Each of a vehicle's two pressure hulls holds a long equipment tray that slides in from one end. The tray's far end needs a support that rides along the bore. I want one design for both hulls, so two pieces.

The bore is 160 mm, anodised, and must not be scratched. Take the hull's axis as centre, with up as plus. The tray's end has two M4 holes, 20 mm to each side on the axis. The heavier tray puts about 35 N on the support.

In one hull a 50 mm square fan is fixed to it, centred 49 mm above the axis, with four holes on a 40 mm square and a 47 mm air way. The air must be able to come back through the support. A leak probe hangs on it with one M3 screw, as low as it will go; the probe is 20 mm wide and 8 mm high across the disc's face. It also helps if a hand can grip the support when the tray is out.

The support slides on anodised aluminium, so I make it of acetal, which runs dry and is softer than the coating. A flat disc of 6 mm plate is enough; the laser cuts it, and the small holes are drilled.

At 159.2 mm diameter it has 0.4 mm of play all round. That lets it slide freely and still holds the tray on the axis.

A 47 mm hole at +49 mm matches the fan and leaves 7 mm of rim above it. A second hole, 50 mm across at -38 mm, brings the air back and gives fingers a grip. Between the two a web of 38 mm remains, and the tray's two M4 screws sit in it. The disc rests on the lowest point of the bore, so the load runs down both sides of the lower window into the strip under it, which is 16.6 mm high. Taken as a beam 50 mm long with 35 N in the middle, that strip sees 35 x 50 / 4 = 440 N mm, which is under 2 MPa; acetal bears some 60 MPa.

The fan's four holes and the tray's two are 4.5 mm. The leak probe's 3.4 mm hole lies at -74 mm, in the strip between the lower window and the edge. Near the middle of that strip, at -71 mm, the probe's underside would stay 4.6 mm above the bore's floor; here it is 1.6 mm. That is as low as it will go with its lower corners still 1 mm inside the disc's edge, where they can't scratch the bore. The probe must be held level while its one screw is tightened: turned by 6 degrees, a corner reaches the edge. The hull without a fan uses the same disc and leaves the upper hole open.

CAD program (CadQuery, mm):

```python
"""Tray disc. Carries a tray's far end on the tube's bore. The fan's air goes round through its window, which is also the handhold."""

import cadquery as cq

CLEAR = {3: 3.4, 4: 4.5, 5: 5.5, 6: 6.6}  # clearance holes
TRAY_SCREW_X = 20
TRAY_SCREWS = [(s * TRAY_SCREW_X, 0) for s in (-1, 1)]
DISC_D = 159.2
DISC_T = 6
DISC_WINDOW = 50
DISC_WINDOW_Y = -38
PROBE_Y = -74  # keeps the leak probe's lower corners 1 mm inside the edge
FAN_PITCH = 40
FAN_BORE = 47
FAN_Y = 49
FAN_SCREWS = [(a * FAN_PITCH / 2, FAN_Y + b * FAN_PITCH / 2) for a in (-1, 1) for b in (-1, 1)]

disc = (
    cq.Workplane("XY")
    .circle(DISC_D / 2)
    .extrude(DISC_T)
    .faces(">Z")
    .workplane(origin=(0, 0, DISC_T))
    .pushPoints([(0, DISC_WINDOW_Y)])
    .hole(DISC_WINDOW)
    .pushPoints([(0, FAN_Y)])
    .hole(FAN_BORE)
    .pushPoints(TRAY_SCREWS + FAN_SCREWS)
    .hole(CLEAR[4])
    .pushPoints([(0, PROBE_Y)])
    .hole(CLEAR[3])
)

result = disc
```
